Two of these cross members hold the side walls of a delivery robot together under its roof. One carries the lidar in the middle, the other a foam pad that supports the roof; we want a single part for both.

Datum: the middle of the top face. The walls' inner faces are 212.7 mm to each side, with M5 clearance holes 17 mm below the datum and 16 mm to front and rear. The lidar's screws are M3, on a rectangle of 48 mm across the robot by 36 mm along it, and come from below. The roof's inside is 4 mm above the top face, so no screw head may stand up there.

Somebody will put a 10 kg bag on the roof: take 100 N in the middle. It is dry inside. 800 a year.

A bag in the middle of a 425 mm span bends this piece, so it needs depth, but its top must stay flat. A shallow tray turned upside down gives both: 2.28 mm aluminium 5052, laser cut, with four flanges folded down and the corners left open.

The top is 70 mm wide. The flanges along the span are 18 mm deep. The moment is 100 × 425 / 4 = 10.6 N m, and with a section modulus of 395 mm³ that gives 27 MPa, so the sheet hardly feels it.

The end flanges are 26 mm deep and lie flat against the walls. Each has two holes for M5 clinch nuts, so the screws go in from outside.

Four 3.4 mm holes in the top take the lidar's screws. They are in every piece; where there is only a pad they stay empty, which is cheaper than keeping two parts.

CAD program (FreeCAD, mm):

```python
"""Roof tie."""

import FreeCAD as App
import Part
from FreeCAD import Vector

SHEET, SHEET_R = 2.28, 2.5  # aluminium sheet and its inside bend radius
CLEAR = {3: 3.4, 4: 4.5, 5: 5.5, 6: 6.6, 8: 9}
CLINCH = {3: (4.2, 6.3, 1.5), 4: (5.4, 7.9, 2), 5: (6.4, 8.7, 2), 6: (8.7, 11, 4)}  # self-clinching nuts: shank, body, height
WALL_X = 215
WALL_IN = WALL_X - SHEET
FLANGE = 26
TIE_Z = 697
TIE_W = 70
TIE_BOLTS = [(y, TIE_Z - 17) for y in (-16, 16)]
LIDAR_BOLTS = [(x, y) for x in (-24, 24) for y in (-18, 18)]  # Mid-360 foot
X, Y, Z = Vector(1, 0, 0), Vector(0, 1, 0), Vector(0, 0, 1)


def folded(w, drop, length, t=SHEET, r=SHEET_R):
    """A channel of bent sheet along y, w wide, its top on z = 0 and its flanges down to -drop; bends have the inside radius r."""
    a, b = w / 2, w / 2 - t
    corners = [(a, -drop), (a, 0), (-a, 0), (-a, -drop), (-b, -drop), (-b, -t), (b, -t), (b, -drop)]
    points = [Vector(x, -length / 2, z) for x, z in corners]
    channel = Part.Face(Part.makePolygon(points + points[:1])).extrude(Y * length)
    for x, z, radius in ((b, -t, r), (a, 0, r + t)):
        bends = [e for e in channel.Edges
                 if abs(abs(e.CenterOfMass.x) - x) < 1e-3 and abs(e.CenterOfMass.z - z) < 1e-3
                 and abs(e.BoundBox.YLength - length) < 1e-3]
        channel = channel.makeFillet(radius, bends)
    return channel


def drill(shape, d, spots, way, depth):
    return shape.cut([Part.makeCylinder(d / 2, depth, Vector(*p), way) for p in spots])


def tray(w, length, ends, sides):
    """A sheet on z = 0 with four flanges folded down: two ends along y, and a front and a back along x."""
    corner = SHEET + SHEET_R + 1
    along_y = folded(w, ends, length - 2 * corner)
    along_x = folded(length, sides, w - 2 * corner).rotated(Vector(0, 0, 0), Z, 90)
    return along_y.fuse(along_x).removeSplitter()


tie = tray(2 * WALL_IN, TIE_W, FLANGE, 18)
tie = drill(tie, CLINCH[5][0], [(-WALL_IN, y, z - TIE_Z) for y, z in TIE_BOLTS], X, 2 * WALL_IN)
tie = drill(tie, CLEAR[3], [(x, y, 0) for x, y in LIDAR_BOLTS], -Z, SHEET)

result = tie
Part.show(result)
```
